Between the two cheeks of a robot finger's second link we need a small stop for two wire sheaths. It also holds the cheeks apart and in line. Quantity: one a year.

The datum is the fingertip joint's axis at mid-width. The cheeks' inner faces are 7.6 mm apart and their outer faces 11.6 mm; their back edges lie 6.5 mm behind the axis. One M2 screw comes through each cheek, 13.5 mm below the axis.

The wires run on a 7 mm radius, 1.5 mm right of centre, round a wheel of 8.2 mm radius. The back wire runs parallel to the link. The front one must lean 25°, so that its sheath leaves toward the back of the hand, away from the keys. Each sheath ends in a glued ferrule with a 3.2 mm nose 5.5 mm long and a 3.8 mm flange. Together the sheaths push toward the wheel with up to 145 N.

I mill a 4 mm thick block of 6061-T6 that lies 11.5 to 15.5 mm below the axis. The ferrule noses pass through it and still end short of the wheel.

The body is 7.6 mm wide and sets the cheeks' distance. Behind them it widens to 11.6 mm, and these ears bear on both back edges. With one screw to a side the block could otherwise turn about the screws.

Both ferrule holes are 3.25 mm, which leaves 0.05 mm for glue. The back one is straight. The front one is drilled at 25° and spot-faced to 3.9 mm, so that the ferrule's flange seats squarely on the sloping hole.

The M2 thread runs through from side to side, 2.5 mm behind the axis. There it passes between the two ferrule holes, with 0.6 mm of metal left at the front one's spot face. The screws carry the 145 N in shear, and the ears' push as well. Of the 145 N the pulling wire's sheath gives 116 N and the other one 29 N. It is worst when the back wire pulls: the sheaths then turn the block about the screws with 116 × 4.5 − 29 × 3.6 = 418 N mm. The ears' upper ends, 2 mm above the screws, hold this with 418/2 = 209 N. That leaves the screws 116 + 29 × cos 25° = 142 N along the link and 209 − 29 × sin 25° = 197 N across it, together √(142² + 197²) = 243 N. Even one screw alone would hold this: an M2 of A2-70 stainless steel shears at about 1.79 mm² × 420 N/mm² = 750 N.

CAD program (CadQuery, mm):

```python
"""Cheek web."""

from math import cos, radians, tan
import cadquery as cq

WIRE_R = 7
GLUE_PLAY = 0.05
TOP_HAT_NOSE_D = 3.2
WEB_HOLE, SPOT_D = TOP_HAT_NOSE_D + GLUE_PLAY, 3.9  # a slanted hole is spot-faced
WEB_Z0, WEB_Z1, WEB_FRONT, WEB_BACK = -15.5, -11.5, -8.2, 9.5
WEB_Z = (WEB_Z0 + WEB_Z1) / 2
TIP_T = 3
CHEEK_R = 6.5
CHEEK_T = 2
CHEEK_OUT = 5.8
CHEEK_GAP = CHEEK_OUT - CHEEK_T
CHEEK_SLANT, CHEEK_SCREW_Y = 25, 2.5
TIP_PULLEY_X = TIP_T / 2


def front_wire_y(z, slant):
    """Where a front wire that leaves its pulley at a slant passes the height z."""
    return -WIRE_R / cos(radians(slant)) - z * tan(radians(slant))


def spot_depth(slant):
    """How deep a slanted hole's spot face lies under its mouth."""
    return slant and SPOT_D / 2 * tan(radians(slant)) + 0.1


gap = CHEEK_GAP
outer = CHEEK_OUT
back = CHEEK_R
wire_x = TIP_PULLEY_X
slant = CHEEK_SLANT
screw_y = CHEEK_SCREW_Y
height = WEB_Z1 - WEB_Z0

block = (
    cq.Workplane("XY", origin=(0, 0, WEB_Z0))
    .polyline([
        (-gap, WEB_FRONT), (gap, WEB_FRONT), (gap, back), (outer, back),
        (outer, WEB_BACK), (-outer, WEB_BACK), (-outer, back), (-gap, back),
    ])
    .close()
    .extrude(height)
)

screw_hole = cq.Workplane("YZ", origin=(0, screw_y, WEB_Z)).circle(2 / 2).extrude(gap, both=True)
back_hole = cq.Workplane("XY", origin=(wire_x, WIRE_R, WEB_Z0)).circle(WEB_HOLE / 2).extrude(height)

mouth = cq.Workplane("XY", origin=(wire_x, front_wire_y(WEB_Z0, slant), WEB_Z0)).transformed(rotate=(slant, 0, 0))
spot = mouth.circle(SPOT_D / 2).extrude(spot_depth(slant), both=True)
front_hole = mouth.circle(WEB_HOLE / 2).extrude(2 * height, both=True)

result = block.cut(screw_hole).cut(back_hole).cut(spot).cut(front_hole)
```
